- One of two plates that hold a gripper's jaws between them. The same piece must serve above and below, and either may bolt to the robot: 6,000 a year.
- Lengths run forward from the rear edge, widths from the centre line.
- Rear: a block 16 mm long and 32 mm wide, with M5 threads at 11.3 mm, ±9.75 mm, countersunk to 5.8 mm at the mouth, for countersunk screws with 10 mm heads.
- Jaw pivots at 49.5 mm, ±7 mm: pins with 6.96 mm shoulders and ends 5.46 mm across by 2.2 mm long, each clamped by an M4 button screw.
- Robot's wrist: four M5 screws at 20 and 35 mm, ±12.5 mm, from outside, onto a flat face.
- Moving link pins pass 0.65 mm inside the plate.
- Worst load: a 100 N knock across the plate, 46.2 mm behind the rear edge.

The knock decides the thickness. At the first pair of wrist holes it makes 100 N × 66.2 mm = 6.62 N m on the 22 mm of width left there. A 2.5 mm plate sees 289 MPa if it works alone, under the 340 MPa yield of normalised C45, and the second plate takes a share. At 2 mm it would be 451 MPa.

The outline is flat, 56 × 32 mm with chamfered corners, so I blank it and pierce its pivot and block screw holes in a die, then drill the wrist holes, ream, countersink and tap it in a jig and nickel plate it. The wrist holes are not pierced, because at 4.2 mm for the tap they leave only 1.4 mm to the edge, which would bulge.

The pivot holes are reamed to 5.5 mm, with a small lead-in on the inner side only, since the pins' shoulders need the rest of that face. The pin ends stop 0.3 mm below the outer face, so the button screws clamp the plate and not the pin. The M5 heads sink flush to leave the mounting face free; their cones end 0.25 mm inside the block's countersinks. The wrist threads have only three turns, and their screws may stand 0.4 mm inside.

The part in FreeCAD (millimetres):

```python
"""Side plate. Inner face at z = 0, rear edge at x = 0."""

import math
import FreeCAD as App
import Part
from FreeCAD import Vector

M5 = 5
LEAD_IN = 0.3
WIDTH = 32
PLATE_LENGTH, PLATE_THICKNESS = 56, 2.5
NOSE_CHAMFER, HEEL_CHAMFER, PLATE_CORNER = 6, 3, 1.3
PLATE_EDGE = 0.4  # the blanking die rolls the edge of the outer face
MOUNT_AT, MOUNT_ALONG, MOUNT_ACROSS = 27.5, 15, 25  # four M5 holes for the robot's wrist; its screws may stand 0.4 inside the plate
PLATE_SCREW_AT = 11.3
PLATE_SCREW_PITCH = 19.5
PLATE_SINK_D = 10.5
PLATE_HOLE_D = 7
PIVOT_AT, PIVOT_PITCH = 49.5, 14
PILOT_HOLE = 5.5
SIDES = (-1, 1)
PIVOTS = [(-PIVOT_AT, side * PIVOT_PITCH / 2) for side in SIDES]
PLATE_SCREWS = [(-PLATE_SCREW_AT, side * PLATE_SCREW_PITCH / 2) for side in SIDES]
MOUNT_HOLES = [(-MOUNT_AT + end * MOUNT_ALONG / 2, side * MOUNT_ACROSS / 2) for end in SIDES for side in SIDES]


def rims(shape, diameter, *heights):
    """The round edges of that diameter at those heights."""
    return [edge for edge in shape.Edges
            if isinstance(edge.Curve, Part.Circle)
            and math.isclose(2 * edge.Curve.Radius, diameter, abs_tol=1e-4)
            and any(math.isclose(edge.Curve.Center.z, z, abs_tol=1e-4) for z in heights)]


def edges_at(shape, height):
    """The edges whose centres lie at that height."""
    return [edge for edge in shape.Edges
            if math.isclose(edge.CenterOfMass.z, height, abs_tol=1e-4)]


def plate_outline():
    half = WIDTH / 2
    points = [
        (0, -half + HEEL_CHAMFER),
        (0, half - HEEL_CHAMFER),
        (-HEEL_CHAMFER, half),
        (-PLATE_LENGTH + NOSE_CHAMFER, half),
        (-PLATE_LENGTH, half - NOSE_CHAMFER),
        (-PLATE_LENGTH, -half + NOSE_CHAMFER),
        (-PLATE_LENGTH + NOSE_CHAMFER, -half),
        (-HEEL_CHAMFER, -half),
    ]
    return Part.Face(Part.makePolygon([Vector(x, y, 0) for x, y in points + points[:1]]))


def drill(shape, places, diameter):
    for x, y in places:
        shape = shape.cut(Part.makeCylinder(diameter / 2, PLATE_THICKNESS + 2, Vector(x, y, -1)))
    return shape


def countersink(shape, places, diameter):
    """90 degree countersinks in the outer face."""
    for x, y in places:
        shape = shape.cut(Part.makeCone(diameter / 2, 0, diameter / 2,
                                        Vector(x, y, PLATE_THICKNESS), Vector(0, 0, -1)))
    return shape


plate = plate_outline().extrude(Vector(0, 0, PLATE_THICKNESS))
plate = plate.makeFillet(PLATE_CORNER, edges_at(plate, PLATE_THICKNESS / 2))
plate = plate.makeFillet(PLATE_EDGE, edges_at(plate, PLATE_THICKNESS))

plate = drill(plate, MOUNT_HOLES, M5)
plate = countersink(plate, MOUNT_HOLES, M5 + LEAD_IN)
plate = drill(plate, PLATE_SCREWS, PLATE_HOLE_D)
plate = countersink(plate, PLATE_SCREWS, PLATE_SINK_D)
plate = drill(plate, PIVOTS, PILOT_HOLE)
plate = plate.makeChamfer(LEAD_IN, rims(plate, PILOT_HOLE, 0))

result = plate
Part.show(result)
```
